This case stands beside an engraver's motor housing and holds the touch display and main board. Datum: the case's centre on top of the foot, z up, x toward the housing.

- Foot: M3 threads at x −16 and 6, y ±22; open for air at y −18.25 to 17.75; edges at y −29 and 28.5.
- Housing side at x 38.5, 52 high; tops flush. The motor projects in to x 22.5, y ±17.5, z 3 to 38, and leads cross.
- Main board: 53 x 50, underside z 9, centre (−5.5, 0), 2.9 mm tapping screws at x −28 and 17, y ±21. USB-C port: front, x −15.5, z 12.2.
- Display: 71 x 45 x 6, centre (1, 0.75), top at z 50; fingers press it.
- Bezel: 2 thick, lugs 3 deep below it; hooks 6 wide at x −20 and 22, front and rear, catch at z 38.
- The board warms up.
- 4,000 a year.

Board and display go in from above, so the case is an ABS box open at the top, 77 x 57 x 52 mm with 2 mm walls. The motor and leads need most of the side toward the housing, so that side is open too, except for two short returns that keep the corners stiff. Slides in the tool form this opening and the windows.

Fingers press on the display, so it shouldn't hang from the bezel. Four ribs rise to z 44 and reach 1.75 mm under its edges, and the bezel holds it down on them. Four bosses carry the board at z 9.

Air enters through seven slots in the floor, above the foot's opening, and leaves by nine slots in the rear wall. Four windows, 7 mm wide, catch the bezel's hooks and show where to press them free.

The fixing screws go down through the floor before the board is fitted, so none shows outside.

The part in CadQuery (millimetres):

```python
"""Screen case."""

import math
import cadquery as cq

WALL = 2
LEAST_DRAFT = 0.5
RIB = 1.2
COVE, RIB_COVE = 0.5, 0.25  # radius of an inside corner and of a rib's root, in walls
BOSS_D, BOSS_PILOT = 5.8, 2.4  # for tapping screws 2.9
BOARD = 1.6
M3_CLEAR = 3.4
PAD_H = 2
FOOT_T = 4
DECK = PAD_H + FOOT_T
HOUSING = (-25, 28, DECK, 58)  # the motor housing's x and z in the whole engraver, z from the table; only its height counts here
CASE, CASE_R = (-38.5, 38.5, -28.5, 28.5), 6
CASE_H = HOUSING[3] - DECK
CASE_RETURN = 1.5  # the two corners beside the open side
LUG_H = 3
PICTURE_AT = (1, 0.75)
DISPLAY = (71, 45, 6)
DISPLAY_LEDGE, DISPLAY_RIB_X, DISPLAY_RIB_Y = 1.75, 30, 14  # four ribs of the case reach that far under it
HOOK_X = (-20, 22)
HOOK_W = 6
HOOK_L = 14
CASE_SCREWS = [(x, y) for x in (-16, 6) for y in (-22, 22)]
MAIN_AT = (-5.5, 0, 9)
MAIN_HOLES = [(x, y) for x in (-22.5, 22.5) for y in (-21, 21)]
USB_C_X = -10  # on the main board


def inset(box, by):
    return box[0] + by, box[1] - by, box[2] + by, box[3] - by


def about(at, size):
    return at[0] - size[0] / 2, at[0] + size[0] / 2, at[1] - size[1] / 2, at[1] + size[1] / 2


def rect(box, left=0, right=0):
    """A rectangle with one radius for its left corners and one for its right corners."""
    x0, x1, y0, y1 = box
    shape = cq.Sketch().polygon([(x0, y0), (x1, y0), (x1, y1), (x0, y1), (x0, y0)])
    if left:
        shape = shape.vertices("<X").fillet(left).reset()
    if right:
        shape = shape.vertices(">X").fillet(right).reset()
    return shape


def block(box, start, end, left=0, right=0):
    """A box along Z that narrows toward the end by the draft."""
    body = cq.Workplane("XY").placeSketch(rect(box, left, right)).extrude(abs(end - start), taper=LEAST_DRAFT)
    if end < start:
        body = body.mirror("XY")
    return body.translate((0, 0, start))


def widening(height):
    """What the draft adds to each side over a height."""
    return height * math.tan(math.radians(LEAST_DRAFT))


def tie(at, wall, width):
    """The strip from a point to the wall beside it."""
    return about(((at[0] + wall[0]) / 2, (at[1] + wall[1]) / 2), (abs(at[0] - wall[0]) or width, abs(at[1] - wall[1]) or width))


ledge, (left, _, front, rear) = CASE_H - WALL - DISPLAY[2], inset(about(PICTURE_AT, DISPLAY), DISPLAY_LEDGE)
wall, cove = inset(CASE, 1.5), COVE * WALL
ribs = [((left, y), (wall[0], y)) for y in (-DISPLAY_RIB_Y, DISPLAY_RIB_Y)] + [((DISPLAY_RIB_X, y), (DISPLAY_RIB_X, to)) for y, to in zip((front, rear), wall[2:])]

# The skin and its hollow, rounded where the walls meet the floor
case = block(CASE, CASE_H, 0, left=CASE_R)
hollow = block(inset(CASE, WALL), CASE_H, WALL, left=CASE_R - WALL, right=cove).faces("<Z").edges().fillet(cove)
case = case.cut(hollow)
case = case.cut(block((0, *inset(CASE, WALL)[1:]), CASE_H, CASE_H - WALL - LUG_H - 0.3))  # square seats for the bezel's lugs

# The side toward the front housing is open but for two corners
for rim, bottom in ((WALL + CASE_RETURN, WALL), (WALL, CASE_H - WALL - 0.2)):
    case = case.cut(block((CASE[1] - 5, CASE[1] + 0.5, *inset(CASE, rim)[2:]), CASE_H, bottom))

for rib in ribs:  # they carry the display, and the bezel holds it down on them
    case = case.union(block(inset(tie(*rib, RIB), -widening(ledge - WALL)), WALL, ledge))
    x, y = rib[1]
    uprights = cq.selectors.BoxSelector((x - 2, y - 2, ledge / 2 - 2), (x + 2, y + 2, ledge / 2 + 2))
    case = case.edges(uprights).fillet(RIB_COVE * WALL)

# Bosses of the main board
boss_h = MAIN_AT[2] - WALL
bosses = cq.Workplane("XY", origin=(MAIN_AT[0], MAIN_AT[1], WALL)).pushPoints(MAIN_HOLES)
case = case.union(bosses.circle(BOSS_D / 2 + widening(boss_h)).extrude(boss_h, taper=LEAST_DRAFT))
case = case.cut(bosses.circle(BOSS_PILOT / 2 - widening(boss_h)).extrude(boss_h, taper=-LEAST_DRAFT))

# Catches of the bezel in the front and rear walls
catches = (
    cq.Workplane("XZ", origin=(0, CASE[3], 0))
    .pushPoints([(x, CASE_H - HOOK_L - 1.25) for x in HOOK_X])
    .rect(HOOK_W + 1, 3)
    .extrude(CASE[3] - CASE[2])
    .edges("|Y")
    .fillet(0.3)
)
# USB-C in front
usb_c = (
    cq.Workplane("XZ", origin=(0, CASE[2] + 3.2, 0))
    .center(MAIN_AT[0] + USB_C_X, MAIN_AT[2] + BOARD + 1.6)
    .rect(13, 7)
    .extrude(3.2)
    .edges("|Y")
    .fillet(3)
)
# Vents in the rear
vents = (
    cq.Workplane("XZ", origin=(0, CASE[3], 0))
    .pushPoints([(x, 26) for x in range(-20, 21, 5)])
    .rect(2, 14)
    .extrude(3.2)
    .edges("|Y")
    .fillet(0.9)
)
case = case.cut(catches).cut(usb_c).cut(vents)

# Holes in the floor
screws = cq.Workplane("XY").pushPoints(CASE_SCREWS).circle(M3_CLEAR / 2 + 0.1).extrude(WALL)
slots = cq.Workplane("XY").center(*MAIN_AT[:2]).rarray(5, 1, 7, 1).slot2D(24, 2, 90).extrude(WALL)  # air comes in through the foot's slot
case = case.cut(screws).cut(slots)

result = case
```
